The front beam of our palletizing cell's base is a welded box, and its two ends show raw seams at boot height. Please design the piece that hides them.

Take the underside of the box as datum. The end face is flat, 240 mm wide and 119 mm high. Seams run 10 mm in from both upright edges, 8 mm above the underside and 15 mm below the top. Four M5 threads, 10 mm deep, lie on a 204 x 80 mm rectangle, centred across the width with its middle 56 mm up.

Stay within the face's width and below its top. You may reach 3 mm under the datum; the floor is 6 mm below it. Expect kicks and pallet-truck wheels. We need 600 a year, and our deburring drum takes parts up to 300 mm long.

All four seams have to disappear behind something that survives a boot. The end wall behind is solid, so the cover needs no stiffness of its own: a flat plate of 2 mm S235, laser cut, does it without a fold.

It measures 236 x 115 mm. That leaves 2 mm free at each side, so a small error in the weldment does not make it stand proud. Centred on the threads, it reaches from 1.5 mm below the underside to 5.5 mm below the top and covers every seam, with 4.5 mm left to the floor.

Four 5.5 mm holes give the M5 screws 0.25 mm of play all round. The corners have a 2 mm radius. At 236 mm long the plate fits the drum, which breaks all its edges at once before black powder coating.

The part in OpenSCAD (millimetres):

```openscad
// Beam end cover, lying on the end face at z = 0. y = 0 is 56 mm above the
// underside of the box, x = 0 is 10 mm in from the face's left edge.

$fn = 96;

CLEAR_M5 = 5.5;
BEAM_FRONT = -810;
BEAM_BACK = -570;
DECK_Z = 125;
FLOOR_Z = 6;
DECK_T = 15;
FLOOR_T = 8;
BASE_WALL = 10;
WALL_H = DECK_Z - DECK_T - FLOOR_Z - FLOOR_T;
END_COVER_T = 2;
END_COVER_EDGE = 8;

function grid(dx, dy, x = 0, y = 0) =
    [for (i = [-1, 1], k = [-1, 1]) [x + i * dx / 2, y + k * dy / 2]];

BEAM_W = BEAM_BACK - BEAM_FRONT;
END_COVER_SCREWS = grid(BEAM_W - 2 * BASE_WALL - 2 * END_COVER_EDGE,
                        WALL_H - 2 * END_COVER_EDGE,
                        x = BEAM_W / 2 - BASE_WALL);

module rounded_rectangle(w, h, r) {
    offset(r = r)
        square([w - 2 * r, h - 2 * r], center = true);
}

module cover() {
    linear_extrude(height = END_COVER_T)
        difference() {
            translate([BEAM_W / 2 - BASE_WALL, 0])
                rounded_rectangle(BEAM_W - 4, DECK_Z - FLOOR_Z - 4, 2);
            for (p = END_COVER_SCREWS)
                translate(p)
                    circle(d = CLEAR_M5);
        }
}

cover();
```
